Behind a drone's nose sits a camera that looks out level while the aircraft hovers. Its opening needs a window.

- The nose has a recess for it, 128.6 mm wide, 34.6 high and 1.6 deep, with a 4.3 mm ledge all round.
- At the recess's middle the nose is an ellipse with half axes of 123.5 mm across and 114 mm toward the camera's view. It narrows slightly upward, by about 2.5 mm in depth over the window's height.
- The camera's lens is 16 mm across and ends about 6 mm behind the window.
- The picture must not be distorted or scratched by the making of the window, and the camera should not be conspicuous from outside.
- Flight at 40 m/s, sun, -10 to +40 °C.
- Ten are needed each year, and tooling money is short.

The lens looks through this part from 6 mm away, so the surface matters more than the strength. Cast acrylic sheet comes with two polished faces, and a printed window would have to be polished on both. A smoked grade that passes 30% of the light hides the camera and still leaves it enough in daylight.

The curve is about 16 mm deep over the 128 mm width and bends slightly the other way too. The sheet is therefore draped hot over a felt-covered tool and trimmed. One simple tool of this size is affordable, where an injection mould for ten a year is not.

The window measures 128 x 34 mm, which leaves 0.3 mm round its edge in the recess. It is 1.8 mm thick after forming. It lies on the ledge with 0.1 mm for glue and stands 0.3 mm proud of the nose.

The part in FreeCAD (millimetres):

```python
"""Nose window, drawn in place on the body: z is the body's axis and points up in hover, the camera looks toward -y, and the recess's middle is at x = 0, z = 640."""

import math
import FreeCAD as App
import Part
from FreeCAD import Vector


def sin(degrees):
    return math.sin(math.radians(degrees))


def cos(degrees):
    return math.cos(math.radians(degrees))


WALL = 1.8
BODY = [(105, 0, 88, 40), (126, 0, 91, 48), (190, 0, 98, 72), (273, 0, 106, 92), (420, 0, 118, 107), (520, 0, 124, 113), (596, 0, 127, 116),
        (652, 0, 122, 113), (717, 0, 109, 105), (782, 0, 86, 86), (825, 0, 63, 64), (858, 0, 35, 36), (873, 0, 15, 15), (878, 0, 4, 4)]
WINDOW_W, WINDOW_H, WINDOW_Z = 128, 34, 640


def block(x0, x1, y0, y1, z0, z1):
    return Part.makeBox(x1 - x0, y1 - y0, z1 - z0, Vector(x0, y0, z0))


def smooth(rows, count):
    """Rows at even steps on curves that pass through the given ones and never overshoot them."""
    steps = [math.hypot(b[0] - a[0], max(abs(v - u) for u, v in zip(a[1:], b[1:]))) for a, b in zip(rows, rows[1:])]
    rates = [[(v - u) / h for u, v in zip(a, b)] for a, b, h in zip(rows, rows[1:], steps)]
    slopes = [rates[0], *([2 * p * q / (p + q) if p * q > 0 else 0 for p, q in zip(a, b)] for a, b in zip(rates, rates[1:])), rates[-1]]
    out = []
    for i in range(count):
        s, k = i * sum(steps) / (count - 1), 0
        while k < len(steps) - 1 and s > steps[k]:
            s, k = s - steps[k], k + 1
        t, h = s / steps[k], steps[k]
        out.append([(1 + 2 * t) * (1 - t) ** 2 * a + t * (1 - t) ** 2 * h * p + t * t * (3 - 2 * t) * b + t * t * (t - 1) * h * q for a, b, p, q in zip(rows[k], rows[k + 1], slopes[k], slopes[k + 1])])
    return out


def row_at(rows, z):
    fine = smooth(rows, 400)
    a, b = next(((a, b) for a, b in zip(fine, fine[1:]) if b[0] >= z), fine[-2:])
    return [u + (v - u) * (z - a[0]) / (b[0] - a[0]) for u, v in zip(a, b)]


def oval(z, centre, a, b):
    curve = Part.BSplineCurve()
    curve.interpolate(Points=[Vector(centre + a * cos(t), b * sin(t), z) for t in range(50, 410, 15)],
                      PeriodicFlag=True, Parameters=[float(k) for k in range(25)])
    return Part.Wire([curve.toShape()])


def oval_body(rows, wall=0.0, z0=None, z1=None, deeper=0.0):
    """A loft through rows of ellipses from z0 to z1, one wall further in (and "deeper" more at z0)."""
    fine, inner = smooth(rows, 200), []
    z0, z1 = rows[0][0] if z0 is None else z0, rows[-1][0] if z1 is None else z1
    for k, (z, centre, a, b) in enumerate(fine):
        low, high = fine[max(k - 1, 0)], fine[min(k + 1, len(fine) - 1)]
        depth = wall + deeper * (z1 - z) / (z1 - z0)
        lean = [math.hypot(1, (abs(high[i] - low[i]) + abs(high[1] - low[1]) * (i == 2)) / (high[0] - low[0])) for i in (2, 3)]
        inner.append((z, centre, a - depth * lean[0], b - depth * lean[1]))
    kept = [row_at(inner, z0), *(r for r in inner if z0 + 1 < r[0] < z1 - 0.5), row_at(inner, z1)]
    kept = [r for r in kept if min(r[2:]) > 2.5]
    return Part.makeLoft([oval(*r) for r in smooth(kept, min(max(len(kept) // 6, 4), 20))], True, False, False, 8)


def window_room(grow):
    return block(-WINDOW_W / 2 - grow, WINDOW_W / 2 + grow, -150, -30, WINDOW_Z - WINDOW_H / 2 - grow, WINDOW_Z + WINDOW_H / 2 + grow)


window = oval_body(BODY, -0.3, WINDOW_Z - 25, WINDOW_Z + 25).common(window_room(0))
window = window.cut(oval_body(BODY, WALL - 0.3, WINDOW_Z - 25, WINDOW_Z + 25)).removeSplitter()

result = window
Part.show(result)
```
